- Turned by a servo, this part swings one finger of a claw and drives an equal gear for the other finger, 1:1.
- Datum: the servo shaft; x toward the finger pivot with the claw shut, y toward the other gear.
- Servo horn: 20 mm disc, M3 threads on a 14 mm circle, with a 5.6 mm screw head 1.2 mm proud in the middle.
- Other gear's centre: y = 29, within 0.1 mm.
- Finger pivot: M3 at x = 30.5.
- Travel: from 2.5 degrees toward the other gear to 62 degrees away from it.
- A link moves in the same level, always parallel to this part's arm. It pivots at (20, 9.5) in a 7.2 mm round eye and mustn't be touched.
- Torque: 1.08 N m at stall, half of it passed to the other gear.
- Yearly need 20,000; dry indoor use.

Gear and crank are one flat piece, so nothing can slip between them. It's blanked from 2.5 mm 5052-H32 with pilots in the centre and the crank's eye.

Nineteen teeth of module 1.5 give a 28.5 mm pitch circle. A profile shift of 0.1 suits them to 29 mm centres with a little backlash. Only seven teeth are cut; from the middle of the first to the middle of the last they span 114 degrees, ample for 64.5 degrees of travel.

Half the stall torque makes 0.54 / 0.0145 = 37 N at the teeth. With a form factor of about 0.31 that's 37 / (2.5 x 1.5 x 0.31) = 32 MPa at the root.

The crank tapers from 5.7 mm half-width at the hub to 4.5 mm at the eye. At 2.5 degrees past shut this leaves 0.1 mm to the link's eye.

The 8 mm centre hole clears the horn's screw head, and two 3.2 mm holes take the horn screws. The finger's eye is 3.1 mm for a close fit on M3.

The part in CadQuery (millimetres):

```python
"""Driving sector."""

from math import acos, cos, degrees, hypot, pi, radians, sin, tan
import cadquery as cq

CENTRE_D = 8  # hole group of the 25T disc horn: centre hole and four M3 on a 14 circle
HOLE_D = 3.2
HOLE_CIRCLE = 7
PLATE = 2.5
PIVOT_D = 3.1  # close on M3, since play at a pivot shows five times at the jaw
CRANK = 30.5
MODULE, TEETH, SECTOR_TEETH = 1.5, 19, 7
PRESSURE_ANGLE, PROFILE_SHIFT = 20, 0.1
SECTOR_R, ROOT_R = 12.5, 0.5
TOOTH_ANGLE = 360 / TEETH
CRANK_HUB_R, CRANK_END_R, CRANK_BLEND_R = 5.7, 4.5, 1.5


def polar(r, angle, centre=(0, 0)):
    return centre[0] + r * cos(radians(angle)), centre[1] + r * sin(radians(angle))


def on_rim(edge):
    return abs(hypot(edge.Center().x, edge.Center().y) - SECTOR_R) < 0.01


def make_tooth():
    """One tooth along +x: radial below the base circle, an arc through the involute above it."""
    pitch_r, pressure = MODULE * TEETH / 2, radians(PRESSURE_ANGLE)
    base_r, tip_r = pitch_r * cos(pressure), pitch_r + MODULE * (1 + PROFILE_SHIFT)
    at_base = (pi / 2 + 2 * PROFILE_SHIFT * tan(pressure)) / TEETH + tan(pressure) - pressure
    flank = [polar(r, degrees(at_base - tan(acos(base_r / r)) + acos(base_r / r))) for r in (base_r, (base_r + tip_r) / 2, tip_r)]
    other = [(x, -y) for x, y in flank]
    return (
        cq.Workplane("XY")
        .lineTo(*other[0])
        .threePointArc(other[1], other[2])
        .lineTo(*flank[2])
        .threePointArc(flank[1], flank[0])
        .close()
        .extrude(PLATE)
    )


first_tooth = 90 - TOOTH_ANGLE

tooth = make_tooth()
side = degrees(acos((CRANK_HUB_R - CRANK_END_R) / CRANK))
crank = (
    cq.Workplane("XY")
    .moveTo(*polar(CRANK_HUB_R, -side))
    .lineTo(*polar(CRANK_END_R, -side, (CRANK, 0)))
    .threePointArc((CRANK + CRANK_END_R, 0), polar(CRANK_END_R, side, (CRANK, 0)))
    .lineTo(*polar(CRANK_HUB_R, side))
    .close()
    .extrude(PLATE)
)
holes = (
    cq.Workplane("XY")
    .circle(CENTRE_D / 2)
    .pushPoints([(CRANK, 0)])
    .circle(PIVOT_D / 2)
    .pushPoints([(HOLE_CIRCLE, 0), (-HOLE_CIRCLE, 0)])
    .circle(HOLE_D / 2)
    .extrude(PLATE)
)

part = cq.Workplane("XY").circle(SECTOR_R).extrude(PLATE).union(crank)
for i in range(SECTOR_TEETH):
    part = part.union(tooth.rotate((0, 0, 0), (0, 0, 1), first_tooth + i * TOOTH_ANGLE))

# the crank meets the rim well to the right of the teeth
part = part.edges("|Z").filter(lambda e: on_rim(e) and e.Center().x < SECTOR_R / 2).fillet(ROOT_R)
part = part.edges("|Z").filter(lambda e: on_rim(e) and e.Center().x > SECTOR_R / 2).fillet(CRANK_BLEND_R)

result = part.cut(holes)
```
